- One of two fingers that carry a drinks cup under a coffee spout. Datum: the middle plane between them, the carrier's front face and the cup's foot.
- Cup: axis in the middle plane, 100 mm in front of the carrier. Ø55 at the foot, Ø86 at 103 mm up, rim Ø92; 0.4 kg full.
- Carrier face: 3 to 21 mm from the middle plane, 42 to 67 mm up. Two M3 screws come through it, 16 mm from the plane, 48.5 and 60.5 mm up, and stand out 8 mm. Two more, which hold the carrier, go in from the front through Ø6 holes 9.3 mm from the plane, at the same heights; the finger must leave these holes free for screw and key.
- Grip: up to 24 N. The finger then opens 37 mm and must clear the rim.
- The cup must not slide out forwards when the arm starts or stops.
- Keep between 30 and 80 mm above the cup's foot.
- Coffee splashes, wiped daily. 1,500 a year.

The cup tapers, so the finger has a matching conical seat, Ø67.6 at its lower edge and Ø75.2 at its upper. The cup hangs in it by shape and does not rely on friction. The band reaches round to the front, which stops the cup from sliding out. Its inner edges stay 12.5 mm from the middle plane; opened by 37 mm they are at 49.5, clear of the 46 mm rim.

I mould it in PA6-GF30 for stiffness. The stem is 8.5 × 25 mm; 24 N at 100 mm bends it at about 9 MPa, and it yields roughly 1 mm at the cup.

Pockets from below keep most walls near 2.5 mm, though the one behind the seat grows to 5 mm at its lower edge. Spills run off the closed top. Faces along the draw have at least 0.75° of draft. One slide in the mould forms the root's flat face and a pocket in it.

The root is solid for 14 mm round the threads, which are tapped in a jig. Each screw takes about 24 × 100 / 5 / 2 = 240 N.

CAD program (build123d, mm):

```python
"""Near cup finger. x runs out from the middle plane, y up and z forwards; the carrier's front face lies on z = 68, the cup's foot on y = -104."""

from math import hypot, radians, tan
from types import SimpleNamespace
from build123d import *

class Sizes(SimpleNamespace):
    """A set of named sizes."""
    __hash__ = object.__hash__


PITCH = {2: 0.4, 2.5: 0.45, 3: 0.5, 4: 0.7, 5: 0.8, 6: 1}
UP = (Align.CENTER, Align.CENTER, Align.MIN)
FLIP = Rot(180, 0, 0)
MOULD_WALL, DRAFT = 2.5, 0.75
CUP_Z = 168
CUP_BOTTOM = -104
CUP_H = 103
CUP_FOOT_D = 55
CUP_TOP_D = 86
FINGER = Sizes(top=-37, bottom=-62, root=68, inner=12.5, outer=21, band_r=48, boss=14, screws=(-43.5, -55.5))


def holes(places, d, depth, tap=0, ream=False, sink=0, flat=False, pitch=0):
    """A set of like holes. tap: the depth of thread; sink: a countersink's diameter; flat: a flat bottom."""
    return Sizes(places=list(places), d=d, depth=depth, tap=tap, ream=ream, sink=sink, flat=flat, pitch=pitch or PITCH.get(d))


def tapped(places, d, depth, pitch=0):
    return holes(places, d, depth + 3 * (pitch or PITCH[d]), tap=depth, pitch=pitch)


def hole_bodies(sets):
    """What the drills, taps and countersinks take away."""
    bodies = []
    for h in sets:
        r, over = h.d / 2, 0.3 if h.sink else 0
        core = r - h.pitch / 2 if h.tap else r
        mouth = [(h.sink / 2 + over, over), (r, r - h.sink / 2)] if h.sink else [(r, 0)]
        thread = [(r, -h.tap), (core, -h.tap)] if h.tap else []
        tool = turned([(0, over), *mouth, *thread, (core, -h.depth), (0, -h.depth - (0 if h.flat else core * tan(radians(31))))])
        bodies += [place * tool for place in h.places]
    return bodies


def chamfered(profile):
    """Corners given as (radius, z, chamfer) become two points."""
    points = []
    for before, corner, after in zip(profile[-1:] + profile, profile, profile[1:] + profile[:1]):
        if len(corner) == 2:
            points.append(corner)
        for other in (before, after) if len(corner) == 3 else ():
            share = corner[2] / hypot(other[0] - corner[0], other[1] - corner[1])
            points.append((corner[0] + (other[0] - corner[0]) * share, corner[1] + (other[1] - corner[1]) * share))
    return [p for p, q in zip(points, points[1:] + points[:1]) if hypot(p[0] - q[0], p[1] - q[1]) > 1e-6]


def turned(profile):
    """A half section of (radius, z) points, revolved about z."""
    with BuildPart(mode=Mode.PRIVATE) as body:
        with BuildSketch(Plane.XZ):
            with BuildLine():
                Polyline(*chamfered(profile), close=True)
            make_face()
        revolve(axis=Axis.Z)
    return body.part


HAND = {"near": 1, "far": -1}
ROOT_X, FINGER_Y = (FINGER.inner + FINGER.outer) / 2, (FINGER.top + FINGER.bottom) / 2
ROOT_SCREW_X = 16
CUP_AT = Pos(0, CUP_BOTTOM, CUP_Z) * Rot(-90, 0, 0)


def finger_holes(side):
    return [tapped([Pos(HAND[side] * ROOT_SCREW_X, y, FINGER.root) * FLIP for y in FINGER.screws], 3, 9.5)]


UNDER_FINGER = Plane((0, FINGER.bottom, CUP_Z), x_dir=(1, 0, 0), z_dir=(0, 1, 0))  # its y runs from the cup back to the gripper


def finger_form(side):
    """A stem, and a band round the cup."""
    s, hand, length = FINGER, HAND[side], CUP_Z - FINGER.root
    with BuildPart(mode=Mode.PRIVATE) as finger:
        with BuildSketch(UNDER_FINGER) as outline:
            Circle(s.band_r)
            with Locations((hand * (s.inner + s.band_r / 2), 0)):
                Rectangle(s.band_r, 2 * s.band_r, mode=Mode.INTERSECT)
            with Locations((hand * ROOT_X, length / 2)):
                Rectangle(s.outer - s.inner, length + 2)
            fillet(outline.vertices().sort_by_distance((hand * s.outer, s.band_r - 5, 0))[0], 6)
        extrude(amount=s.top - s.bottom, taper=DRAFT)
        split(bisect_by=Plane.XY.offset(s.root))
        with Locations(CUP_AT * Rot(0, 0, 90)):
            Cone(CUP_FOOT_D / 2, CUP_TOP_D / 2, CUP_H, align=UP, mode=Mode.SUBTRACT)
    return finger.part


def moulded_pocket(mouth, depth, axis):
    """A drafted pocket, whose floor is rounded into its walls by half a wall."""
    with BuildPart(mode=Mode.PRIVATE) as pocket:
        extrude(mouth, depth, dir=axis.direction)
        draft(pocket.faces().sort_by(axis)[1:-1], Plane(mouth.center(), z_dir=axis.direction), DRAFT)
        fillet(pocket.edges().group_by(axis)[-1], MOULD_WALL / 2)
    return pocket.part


def finger_ribbing(side):
    s, hand, length = FINGER, HAND[side], CUP_Z - FINGER.root  # pockets from below keep the wall even
    cup_r = (CUP_FOOT_D + (CUP_TOP_D - CUP_FOOT_D) * (s.top - CUP_BOTTOM) / CUP_H) / 2 - 1
    with BuildSketch(UNDER_FINGER, mode=Mode.PRIVATE) as mouths:
        with PolarLocations((s.band_r + cup_r) / 2 - 0.2, 8, 90 - 90 * hand - 60.9, 139.2):
            RectangleRounded(s.band_r - cup_r - 2 * MOULD_WALL, 10.2, 2)
        with Locations((hand * ROOT_X, (s.band_r + length - s.boss) / 2 - 2)):
            SlotOverall(length - s.boss - s.band_r + 4, s.outer - s.inner - 2 * MOULD_WALL, rotation=90)
    return [moulded_pocket(mouth, s.top - s.bottom - MOULD_WALL, Axis.Y) for mouth in mouths.sketch.faces()]


def finger_root_pocket(side):
    with BuildSketch(Plane.XY.offset(FINGER.root), mode=Mode.PRIVATE) as mouth, Locations((HAND[side] * ROOT_X, FINGER_Y)):
        RectangleRounded(4, 5, 1.6)
    return moulded_pocket(mouth.sketch.face(), FINGER.boss - MOULD_WALL, Axis.Z)


side = "near"

with BuildPart() as finger:
    add(finger_form(side))
    add([*finger_ribbing(side), finger_root_pocket(side), *hole_bodies(finger_holes(side))], mode=Mode.SUBTRACT)

result = finger.part
```
